- Closes a pipette's head over its battery; opened by thumb, wiped with ethanol.
- Datum: middle of the keypad's top edge. The keypad leans back 27°; "down" runs along it, "deep" square behind it.
- Opening in the 2 mm PC-ABS shell: all deeper than 22, crown included, above a plain edge that runs from 54.2 down at 22 deep to 49.4 at 42; free space inside.
- Flush outside: at 59, 47, 35, 23 and 11 vertically below the datum, half widths are 16.7, 19.1, 20.4, 20.7, 20.3 and the back lies 2, 8.7, 14.7, 20.8, 26.9 behind it.
- Crown: falls 17° backwards from the datum, arched to radius 110, edges 2.6. Inside it, a recess 8.6 wide and 1 deep, square face 17 deep; thumb notch from 19.5 deep to the opening.
- Pack: 31.8 × 10.8 × 45.5 long, centre 24.4 down and 20.2 deep. A foam pad 9 × 20 × 1.5 on the door squeezes 0.4 against it.
- 20,000 a year.

The door continues a PC-ABS shell, so I mould it in PC-ABS with the same wall: 2 mm at the crown and about 1.8 mm through the leaning back. At the rim beside the pack's lower corners it thins to about 1 mm, to clear them while the door slides on. It must hold at both ends and open at one.

At the lower edge an 8 mm wide tongue reaches about 1.5 mm behind the shell, and two lugs 12.2 mm either side of the middle centre it. At the top an 8 mm wide snap arm carries a 0.9 mm barb into the crown's recess. The barb's holding face is square, so a pull cannot open it; a thumbnail in the notch bends the arm. The arm is about 1.17 mm thick and 10.3 mm free, so closing, which loads it at the barb, strains it 1.5 × 1.17 × 0.9 / 10.3² = 1.5%. The thumbnail presses nearer the root, at most 7.7 mm from it, as the shell covers the rest: 3 × 1.17 × 0.9 / (7.7 × (3 × 10.3 − 7.7)) = 1.8%, and 2.1% at 6 mm. PC-ABS takes about 2.5% in a single short bend but only 1.5% in frequent ones, so the arm suits occasional opening, not frequent. Slits free its sides.

Two ribs, 6 mm either side of the middle, end 0.4 mm short of the pack. They limit its movement while the foam, on a land between them, keeps it still.

The model, in CadQuery:

```python
"""Battery door."""

from math import cos, pi, radians, sin, tan
import cadquery as cq

DRAFT = 1
ROWS = [(0, 13.2, -13.2, 0, 13.2, 2, 2), (12, 13.3, -14.4, -0.3, 13.3, 2, 2), (24, 13.7, -16.5, -0.5, 14, 2.1, 2),
        (36, 14.4, -18.8, -0.5, 15.2, 2.2, 2), (48, 15, -21, -0.5, 16.5, 2.3, 2), (60, 15.5, -23, -0.5, 17.4, 2.4, 2),
        (72, 15.8, -24.5, -0.5, 17, 2.5, 2), (84, 15.6, -25.9, -0.5, 14, 2.6, 2), (96, 15.1, -26.5, -0.5, 12, 2.7, 2),
        (108, 16.7, -24, 1, 15.3, 2.5, 2.9), (120, 19.1, -17, 6.7, 22, 2.7, 3.3), (132, 20.4, -11, 12.3, 28, 3.4, 2.9),
        (144, 20.7, -5, 17, 34.1, 4, 2.8), (156, 20.3, 1, 21.5, 40.2, 4, 2.8), (168, 19.6, 7, 26, 46.3, 4, 2.8),
        (180, 18.5, 13, 30.5, 52.4, 4, 2.8)]
WALL = 2
LEAN, TOP_SLOPE, TOP_R, TOP_EDGE, FACE_EDGE = 27, 17, 110, 2.6, 1.5
FACE = cq.Plane((0, 13.3, 167), (1, 0, 0), (0, -cos(radians(LEAN)), sin(radians(LEAN))))  # the keypad's plane, from the middle of its top edge
TOP = cq.Plane(FACE.origin, (1, 0, 0), (0, -cos(radians(TOP_SLOPE)), sin(radians(TOP_SLOPE))))  # square to the crown of the head
PACK_W, PACK_T, PACK_L, PACK_Y, PACK_DEPTH, PACK_PLAY = 31.8, 10.8, 45.5, -24.4, 20.2, 0.3  # three AAA cells (IEC HR03, 10.5 x 44.5) with tabs and sleeve
BAY_END = PACK_Y - PACK_L / 2 - PACK_PLAY
FOAM, FOAM_DEPTH = (9, 20, 1.5), PACK_DEPTH + PACK_T / 2 + 1.1
DOOR_DEPTH, DOOR_END, DOOR_RIB_X, DOOR_LUG_X, LATCH_W, CATCH_DEPTH, CATCH, ARM_L = 22, -53, 6, 12.2, 8, 17, 0.9, 10.2
TOP_RISE = tan(radians(LEAN - TOP_SLOPE))
CATCH_Y = CATCH_DEPTH * TOP_RISE - WALL


def oval(z, half, front, mid, back, full_front, full_back, inset=0):
    """A level section; a fullness of 2 is an ellipse, 4 nearly square."""
    points = []
    for k in range(20):
        s, c = sin(k * pi / 10), cos(k * pi / 10)
        depth, n = (back - mid, full_back) if c > 0 else (mid - front, full_front)
        r = (abs(s) ** n + abs(c) ** n) ** (-1 / n)
        points.append(cq.Vector((half - inset) * r * s, mid + (depth - inset) * r * c, z))
    edge = cq.Edge.makeSpline(points, periodic=True, parameters=list(range(21)))
    return cq.Face.makeFromWires(cq.Wire.assembleEdges([edge]))


def pad(plane, width, height, length, radius=0.4, draft=DRAFT):
    """A rib or pocket that widens away from the plane."""
    outline = cq.Sketch().rect(width, height).vertices().fillet(radius)
    return cq.Workplane(plane).placeSketch(outline).extrude(length, taper=-draft)


def form(inset=0):
    """The handle's outside, or what lies that far under it."""
    loft = cq.Solid.makeLoft([oval(*row, inset).outerWire() for row in ROWS]).clean()
    crown = cq.Workplane(TOP).workplane(offset=-100).center(0, -TOP_R).circle(TOP_R - inset).extrude(200)
    body = cq.Workplane(obj=loft).intersect(crown)
    body = body.faces("%CYLINDER").edges().fillet(TOP_EDGE - inset)
    keypad = cq.Face.makePlane(basePnt=FACE.toWorldCoords((0, 0, -inset)), dir=FACE.zDir)
    body = body.split(keypad).solids(cq.selectors.DirectionMinMaxSelector(FACE.zDir, directionMax=False)).clean()
    if inset < FACE_EDGE:
        body = body.faces(cq.selectors.ParallelDirSelector(FACE.zDir)).edges().fillet(FACE_EDGE - inset)
    return cq.Workplane(obj=body.val().moved(FACE.location.inverse))  # in the keypad's frame


def door_side(gap=0):
    """The battery door's side of its seam."""
    return (
        cq.Workplane("YZ", origin=(0, DOOR_END + gap, -DOOR_DEPTH))
        .polyline([(-1.2, 0), (3.6, -20), (80, -20), (80, 0)]).close()
        .extrude(30, both=True)
    )


def make_battery(play=0):
    return cq.Workplane("XZ").slot2D(PACK_W + 2 * play, PACK_T + 2 * play).extrude(PACK_L / 2 + play, both=True)


top, back = PACK_Y + PACK_L / 2 + PACK_PLAY, DOOR_DEPTH - PACK_DEPTH - PACK_T / 2 - PACK_PLAY - 0.1
# ribs hold the pack, and keep the door on its tongue
rib_side = (
    cq.Workplane("YZ", origin=(0, 0, -DOOR_DEPTH))
    .polyline([(BAY_END, -9), (3, -9), (3, 0), (1.5, 0), (1.15, 1.5), (top, 1.5), (top, back), (BAY_END, back)]).close()
    .extrude(2 * DOOR_RIB_X, both=True)
)
ribs = (
    pad(cq.Plane((DOOR_RIB_X, PACK_Y, 2 - DOOR_DEPTH), (1, 0, 0), (0, 0, -1)), 1, PACK_L + 12, 12, 0.2)
    .mirror("YZ", union=True)
    .intersect(rib_side)
)
# lugs centre its lower end
lugs = (
    cq.Workplane("YZ", origin=(DOOR_LUG_X, DOOR_END, -DOOR_DEPTH))
    .polyline([(0.1, -5), (2.6, -5), (0.6, 0), (-2.4, 0), (-2.1, -1.1), (-0.8, -1.3)]).close()
    .extrude(0.6, both=True)
    .mirror("YZ", union=True)
)
tongue = (
    cq.Workplane("YZ", origin=(0, DOOR_END, -DOOR_DEPTH))
    .polyline([(0.8, -8), (3.4, -8), (2.2, -3.2), (-1.9, -3.2), (-1.6, -4.3), (0, -4.55)]).close()
    .extrude(LATCH_W / 2, both=True)
)
land = pad(cq.Plane((0, PACK_Y, -FOAM_DEPTH), (1, 0, 0), (0, 0, -1)), 2 * DOOR_RIB_X, FOAM[1] + 1, 1)  # land for the foam
ribs = ribs.union(lugs).union(tongue).union(land).intersect(form(FACE_EDGE))

door = form().intersect(door_side(0.15)).cut(form(WALL))
battery = make_battery(PACK_PLAY)
for place in [(0, PACK_Y, -PACK_DEPTH), (0, PACK_Y - 3.6, 0.6 - PACK_DEPTH)]:  # room for the pack's corners, also while the door slides on
    door = door.cut(battery.translate(place))
door = door.union(ribs)

notch = cq.Workplane("XY", origin=(0, 5.5, -CATCH_DEPTH))
door = (
    door.cut(notch.box(LATCH_W + 2, 8, 2 * ARM_L))
    .cut(notch.box(LATCH_W + 2, 5.6, 3 * ARM_L))
    # the slits run on beside the arm's root, so that the mould shuts there at a slant
    .cut(notch.pushPoints([(-(LATCH_W + 1) / 2, 0), ((LATCH_W + 1) / 2, 0)]).box(1, 7.3, 3 * ARM_L))
)
# snap arm with a square barb, free in a notch where a thumbnail presses it
arm = (
    cq.Workplane("YZ", origin=(0, CATCH_Y, 0.1 - CATCH_DEPTH))
    .polyline([(0.5, -10.7), (1.68, -10.7), (-0.25, 0), (CATCH, 0), (CATCH - 0.25, 0.4), (-0.7, 1.8), (-1.2, 1.8), (-1.4, 0)]).close()
    .extrude(LATCH_W / 2, both=True)
)

result = door.union(arm)
```
